A simulator's curved mirror is a film drawn into a shallow vacuum chamber, about 4 kPa below the room. The chamber has ten bays, and the top of each must be closed airtight; that takes 120 covers a year. Radii are measured from the display's upright axis. A bay lies between two aluminium ribs, 6 mm thick and 15 degrees apart. Its inner wall is a 10 mm aluminium rail with its outer face at 3,304 mm. The film hangs from this rail and pulls it down with 7 N per mm. The outer wall is 4 mm aluminium sheet, straight across the bay, with its outer face at 3,374 mm in the bay's middle. Ribs and rail end level with the cover's top. A light hood with a 4 mm flange, reaching out to 3,430 mm, sits on top. It is held by M6 screws at 3,410 mm radius, 3.5 degrees to each side of the bay's middle, with no access from below.

The cover has to be tight on four sides, so it is a flat piece of the same weldable aluminium, cut by laser to fill the bay and welded all round. Its ends run parallel to the rib faces, and its inner edge follows the rail.

It reaches out to 3,430 mm, past the outer wall and flush with the hood's flange. The hood screws then stand 30 mm outside the chamber wall, and their holes cannot leak into the vacuum.

The thread decides the thickness. Nobody can hold a nut below, so two M6 holes are tapped right through, and 8 mm gives them one and a third diameters in soft metal. Air pressure on the 66 to 95 mm between the walls would ask for far less. Welded to rail and outer wall, the cover also makes a channel of the three, which stiffens the rail against the film's pull.

CAD program (FreeCAD, mm):

```python
"""Upper rim. Closes one bay between rail and gore, and makes a channel of them."""

import math
import FreeCAD as App
import Part
from FreeCAD import Vector


def sin(degrees):
    return math.sin(math.radians(degrees))


def cos(degrees):
    return math.cos(math.radians(degrees))


def ring_of(radius, angles):
    return [(radius * cos(a), radius * sin(a)) for a in angles]


CHAMBER_R = 3430
FIELD = 150
GORES = 10
GORE_ANGLE = FIELD / GORES
MIRROR_Z = 5500
MIRROR_R = 3300
FILM_TOP = 5280
RIB_T = 6
TOP_RIM_T = 8
FILM_RAIL_T = 10
HOOD_FOOT_SCREWS = ring_of(CHAMBER_R - 20, (-11, -4, 4, 11))
Z = Vector(0, 0, 1)


def tapped_through(spots, t, size):
    """Cutters for threads right through a plate, at their major diameter."""
    return [Part.makeCylinder(size / 2, t + 2, Vector(x, y, -1)) for x, y in spots]


def plan(place, spots):
    return [(p.x, p.y) for p in (place.multVec(Vector(*spot, 0)) for spot in spots)]


def focal_r(radius, z):
    """The reach of the mirror's or the screen's sphere at a height."""
    return math.sqrt(radius**2 - (z - MIRROR_Z) ** 2)


FILM_RAIL_R = focal_r(MIRROR_R + 1, FILM_TOP)


def bay_edge(radius, way):
    """Where a rib's face lies, at a radius from the chamber's axis."""
    angle = way * (GORE_ANGLE / 2 - math.degrees(math.asin(RIB_T / 2 / radius)))
    return Vector(radius * cos(angle), radius * sin(angle), 0)


UPPER_RIM_HOLES = tapped_through(plan(App.Rotation(Z, -GORE_ANGLE / 2), HOOD_FOOT_SCREWS[2:]), TOP_RIM_T, 6)

inner_r = FILM_RAIL_R + FILM_RAIL_T
inner_low, inner_high = bay_edge(inner_r, -1), bay_edge(inner_r, 1)
outer_low, outer_high = bay_edge(CHAMBER_R, -1), bay_edge(CHAMBER_R, 1)

outline = Part.Wire([
    Part.LineSegment(inner_low, outer_low).toShape(),
    Part.Arc(outer_low, Vector(CHAMBER_R, 0, 0), outer_high).toShape(),
    Part.LineSegment(outer_high, inner_high).toShape(),
    Part.Arc(inner_high, Vector(inner_r, 0, 0), inner_low).toShape(),
])
rim = Part.Face(outline).extrude(Z * TOP_RIM_T)
for cutter in UPPER_RIM_HOLES:
    rim = rim.cut(cutter)

result = rim
Part.show(result)
```
